Hand lever of a draw latch that pulls a sealed cabinet door shut. Datum: the lever's pivot, 8 mm off the cabinet's side. X runs back along the side, Y away from it.

- The pivot is a 2.5 mm pin through a fixed bracket, 24.8 mm wide outside. The pin must turn with the lever.
- A claw, 28.6 mm wide inside, straddles the lever. It turns on a 3 mm rivet at X 9, Y -2.6.
- The claw pulls forward with up to 82 N.
- The lever swings 100° outward from rest. There the front edge of its web must land on the bracket's heel, a ledge at Y -2.5 from X -3.4 to -8. A finger lifts or presses the lever about 27 mm from the pivot, with up to 25 N.
- It must not touch the cabinet's side at rest, and a finger must get under it.
- Wiped with water and detergent.
- 4,000 a year.

Stamped stainless steel 304, 1.2 mm thick, suits 4,000 a year and needs no coating where fingers rub it.

The body is a U, 27.6 mm wide. That leaves 0.2 mm a side to the bracket inside it and 0.5 mm to the claw outside. Two flanks carry both pins on both sides, so the pull does not twist the lever. The pivot holes are 2.5 mm, to grip the pin; the rivet holes are 3.1 mm, to run freely.

The web runs on as a tail 21.5 mm wide, bent 25° outward. Its end lies 27 mm behind the pivot, with about 19 mm beneath it for a finger. With 25 N at the end, the tail sees about 370 N mm where it leaves the flanks: 370 / 5.2 = 71 MPa, well below yield. The tail's corners are rounded to 3 mm, and the flanks stay 1.6 mm off the cabinet.

The part in build123d (millimetres):

```python
"""Latch lever."""

from build123d import *

LATCH_T = 1.2
LATCH_PIN = 2.5
CLAW_PLAY = 0.5
CRANK = (9, -2.6)
CLAW_W = 31
RIVET_D = 3
LEVER_W = CLAW_W - 2 * (LATCH_T + CLAW_PLAY)
LEVER_WEB, TAIL_W, TAIL_R = 5.7, 21.5, 3
LEVER_SIDE = [(-1.5, LEVER_WEB, 0), (-1.5, 3, 0), (-3.6, 1.5, 1.5), (-3.6, -4, 3), (13, -7, 3), (13, LEVER_WEB, 0)]
TAIL_RUNS = (15.5, (25, LATCH_T), 14)
CLAW_REACH = 43.5


class Outline(BaseSketchObject):
    """A polygon of corners (x, y, radius)."""

    def __init__(self, corners):
        with BuildSketch() as outline:
            Polygon(*[c[:2] for c in corners], align=None)
            for x, y, radius in corners:
                if radius:
                    fillet(outline.vertices().sort_by_distance((x, y, 0))[0], radius)
        super().__init__(outline.sketch)


class Strip(BaseSketchObject):
    """Bent sheet seen on edge: straight lengths and (angle, inside radius) in turn, along its middle."""

    def __init__(self, start, heading, runs, t):
        with BuildSketch() as strip:
            with BuildLine():
                for run in runs:
                    if isinstance(run, tuple):
                        start = JernArc(start, Vector(1, 0).rotate(Axis.Z, heading), run[1] + t / 2, run[0]) @ 1
                        heading += run[0]
                    else:
                        start = PolarLine(start, run, heading) @ 1
            trace(line_width=t)
        super().__init__(strip.sketch)


class Channel(BaseSketchObject):
    """A U of sheet by its outside sizes, the web on y = 0, the legs toward +y."""

    def __init__(self, width, legs, t, rotation=0):
        runs = (legs - 2 * t, (90, t), width - 4 * t, (90, t), legs - 2 * t)
        with BuildSketch() as channel:
            Strip(((t - width) / 2, legs), -90, runs, t)
        super().__init__(channel.sketch, rotation)


def latch_channel(width, web, flank, pins):
    """A U with its web's outside at Y = web, its flanks cut to an outline and pierced by (x, y, d)."""
    with BuildPart() as channel:
        with BuildSketch(Plane.ZY):
            with Locations((0, web)):
                Channel(width, 18, LATCH_T, 180 if web > 0 else 0)
        extrude(amount=2 * CLAW_REACH, both=True)
        with BuildSketch():
            Outline(flank)
            for x, y, d in pins:
                with Locations((x, y)):
                    Circle(d / 2, mode=Mode.SUBTRACT)
        extrude(amount=width, both=True, mode=Mode.INTERSECT)
    return channel.part


LEVER_PINS = [(0, 0, LATCH_PIN), (*CRANK, RIVET_D + 0.1)]

with BuildPart() as lever:
    with BuildSketch():
        Strip((LEVER_SIDE[0][0], LEVER_WEB - LATCH_T / 2), 0, TAIL_RUNS, LATCH_T)
    extrude(amount=TAIL_W / 2, both=True)
    fillet(lever.edges().filter_by(lambda e: abs(e.length - LATCH_T) < 1e-3).group_by(Axis.X)[-1], TAIL_R)
    add(latch_channel(LEVER_W, LEVER_WEB, LEVER_SIDE, LEVER_PINS))

result = lever.part
```
